Each actuator leaves the factory with two open G1/8 air ports on a flat anodised face, and dirt that gets in would score the cylinder. A cover has to close each port through storage and transport, then come off by hand, without tools or residue in the thread, just before a solenoid valve is bolted on. The port's mouth is 10.4 mm across; measured from its centre, the other port is 24.3 mm away and the nearest screw hole 18 mm. That makes 12,000 covers a year, under no pressure.

A plug would do this too, but it could leave plastic in the thread. A disc of self-adhesive film only touches the flat face. The valve's O-rings seal on that face, so the adhesive has to be a removable grade that peels off clean.

I make it 19 mm across, which leaves 4.3 mm of adhesive all round the 10.4 mm mouth. Two such discs still lie 5 mm apart, and the nearest screw hole stays free.

To peel it off, a finger needs an edge. A round tab of 5 mm diameter, centred 10 mm out, stands 3 mm beyond the disc. Its adhesive has to be left off or masked there, or the tab sticks to the face like the rest and gives nothing to lift. The corners where it joins are rounded to 2 mm, so that the film doesn't start to tear there.

Clear PET, 0.1 mm thick, lets the fitter see the port, and cuts cleanly on a steel-rule die, the cheapest tool for a flat shape like this.

The model, in CadQuery:

```python
"""Port sticker. Clear self-adhesive disc that keeps a port clean, and is peeled off by its tab before use."""

import cadquery as cq

STICKER_D, STICKER_T = 19, 0.1  # centred on each port
TAB_D = 5
TAB_AT = 10
TAB_BLEND = 2

tab = cq.Workplane("XY").center(TAB_AT, 0).circle(TAB_D / 2).extrude(STICKER_T)

sticker = (
    cq.Workplane("XY")
    .circle(STICKER_D / 2)
    .extrude(STICKER_T)
    .union(tab)
    .edges("|Z")
    .filter(lambda e: abs(e.Center().y) > 1)
    .fillet(TAB_BLEND)
)

result = sticker
```
